Design the frame that carries a bass pedal's shaft, 10,000 a year. Datum is the base plate's top, under the shaft's middle.
- The shaft's axis is 167 mm up. It runs in two 6800 bearings (19 mm outside, 5 mm wide), fitted from the ends, with outer faces 126 mm apart.
- Hubs 21 mm across turn on the shaft within 25 mm of the middle, and the footboard's toe swings below them.
- Four M5 screws come up through the plate, 55 mm to each side and 16 mm before and behind the axis.
- On the right, 76.5 mm out, a 6 mm spring anchor hangs in a lug with its underside 38 mm up. It pulls up with 50 N.

The chain pulls down with 300 N. Chain and beater together push the shaft level with up to 125 N.

Two posts, a cross bar, bearing seats and a spring lug make one aluminium A380 die casting. The feet are then milled flat and the seats bored in line.

Each post is 14 × 18 mm, hollowed from one side to a channel with 3 mm walls and a 4 mm back. The level push bends each post at its foot with half of 125 N × 160 mm, or 10 Nm. The section modulus is about 390 mm³, so that is some 25 MPa.

The cross bar ties the posts 15.5 mm below the axis, which clears the 10.5 mm radius of the hubs. The posts stand 96 mm apart, which leaves the footboard free.

Bosses of 27 mm surround the 18.99 mm seats, each 5 mm deep with a 16.5 mm hole behind, so a shoulder stops the bearing. The feet are 44 mm long and 6.5 mm thick, tapped right through.

The model, in FreeCAD:

```python
"""Pedal frame."""

from math import radians, sqrt, tan

import FreeCAD as App
import Part
from FreeCAD import Vector

DRAFT, CORE_DRAFT = 1, 0.6
PAD_H, PLATE_T = 4, 4
DECK = PAD_H + PLATE_T
SHAFT_Z = 175
POST_IN, POST_OUT, POST_SCREWS = 48, 62, [(x, y) for x in (-55, 55) for y in (-16, 16)]
SPRING_X = 76.5
SPRING_LUG = 38

BEARING = (18.99, 5)  # M7 seat for a 6800 ball bearing
AXLE, SEAT_OUT, FOOT_H, FOOT_STOCK = SHAFT_Z - DECK, POST_OUT + 1, 6.5, 0.6

middle, wide = (POST_IN + POST_OUT) / 2, POST_OUT - POST_IN

ORIGIN = Vector(0, 0, 0)
X_AXIS, Y_AXIS, Z_AXIS = Vector(1, 0, 0), Vector(0, 1, 0), Vector(0, 0, 1)


def section(depth):
    """Outline of the posts and their crossbar at a depth from the parting plane."""
    inset = depth * tan(radians(DRAFT))
    inner, outer = POST_IN + inset, POST_OUT - inset
    foot, top = 2 + inset, AXLE - 8 - inset
    bar_low, bar_high = AXLE - 22 + inset, AXLE - 15.5 - inset
    cx, cz, r = POST_IN - 8, AXLE - 30, 8 + inset
    k = r / sqrt(2)

    def point(x, z):
        return Vector(x, -depth, z)

    points = [
        point(inner, cz),
        point(inner, foot),
        point(outer, foot),
        point(outer, top),
        point(inner, top),
        point(inner, bar_high),
        point(-inner, bar_high),
        point(-inner, top),
        point(-outer, top),
        point(-outer, foot),
        point(-inner, foot),
        point(-inner, cz),
    ]
    start, end = point(cx, bar_low), point(-cx, bar_low)
    edges = [Part.Arc(start, point(cx + k, cz + k), points[0]).toShape()]
    edges += [Part.makeLine(a, b) for a, b in zip(points, points[1:])]
    edges.append(Part.Arc(points[-1], point(-cx - k, cz + k), end).toShape())
    edges.append(Part.makeLine(end, start))
    return Part.Wire(edges)


def drafted_block(x1, x2, z1, z2, depth, draft):
    """Block that narrows both ways from the parting plane."""
    inset = depth * tan(radians(draft))
    side = Part.makeWedge(
        x1, 0, z1, z1 + inset, x1 + inset,
        x2, depth, z2, z2 - inset, x2 - inset,
    )
    return side.fuse(side.mirror(ORIGIN, Y_AXIS))


def pocket_section(depth):
    """Rounded outline of a post pocket at a depth from its mouth."""
    r = 2 - depth * tan(radians(2))
    x, y = (wide - 6) / 2 - 2, (AXLE - 22) / 2 - 2
    corners = [(x, y, 0), (-x, y, 90), (-x, -y, 180), (x, -y, 270)]
    arcs = [
        Part.makeCircle(r, Vector(cx, cy, depth), Z_AXIS, angle, angle + 90)
        for cx, cy, angle in corners
    ]
    edges = []
    for arc, following in zip(arcs, arcs[1:] + arcs[:1]):
        edges += [arc, Part.makeLine(arc.Vertexes[-1].Point, following.Vertexes[0].Point)]
    return Part.Wire(edges)


# posts and crossbar
half = Part.makeLoft([section(0), section(9)], True, True)
frame = half.fuse(half.mirror(ORIGIN, Y_AXIS))

# feet
for side in (1, -1):
    foot = drafted_block(
        side * middle - (wide - 3) / 2, side * middle + (wide - 3) / 2,
        -FOOT_STOCK, FOOT_H, 22, DRAFT,
    )
    frame = frame.fuse(foot)

# spring lug
lug = drafted_block(POST_OUT - 2, SPRING_X + 8, SPRING_LUG, SPRING_LUG + 6, 8, CORE_DRAFT)
frame = frame.fuse(lug)

# bearing bosses, with their ends crowned for draft
boss_d = 27
crown = boss_d / 80
boss_in = POST_IN - 1
boss = Part.makeCylinder(
    boss_d / 2, SEAT_OUT - boss_in - 2 * crown, Vector(boss_in + crown, 0, AXLE), X_AXIS
).multiFuse([
    Part.makeCone(0, boss_d / 2, crown, Vector(boss_in, 0, AXLE), X_AXIS),
    Part.makeCone(boss_d / 2, 0, crown, Vector(SEAT_OUT - crown, 0, AXLE), X_AXIS),
])
frame = frame.fuse(boss).fuse(boss.mirror(ORIGIN, X_AXIS))

# pockets in the posts
pocket = Part.makeLoft([pocket_section(-1), pocket_section(14)], True, True)
for side in (1, -1):
    pocket.Placement = App.Placement(
        Vector(side * middle, 9, AXLE / 2 - 4), App.Rotation(X_AXIS, 90)
    )
    frame = frame.cut(pocket)

# faced feet
frame = frame.cut(Part.makeBox(200, 60, 10, Vector(-100, -30, -10)))

# cored axle holes and bored bearing seats
core_r, core_depth = 16.5 / 2, 16
seat_r, seat_depth = BEARING[0] / 2, BEARING[1]
core = Part.makeCone(
    core_r,
    core_r + (core_depth - seat_depth) * tan(radians(CORE_DRAFT)),
    core_depth - seat_depth,
    Vector(SEAT_OUT - core_depth, 0, AXLE),
    X_AXIS,
)
seat = Part.makeCylinder(seat_r, seat_depth, Vector(SEAT_OUT - seat_depth, 0, AXLE), X_AXIS)
bore = core.fuse(seat)
frame = frame.cut(bore).cut(bore.mirror(ORIGIN, X_AXIS))

# spring hole and post screws
frame = frame.cut(Part.makeCylinder(6.5 / 2, 6, Vector(SPRING_X, 0, SPRING_LUG)))
for x, y in POST_SCREWS:
    frame = frame.cut(Part.makeCylinder(5 / 2, FOOT_H, Vector(x, y, 0)))

result = frame.removeSplitter()
Part.show(result)
```
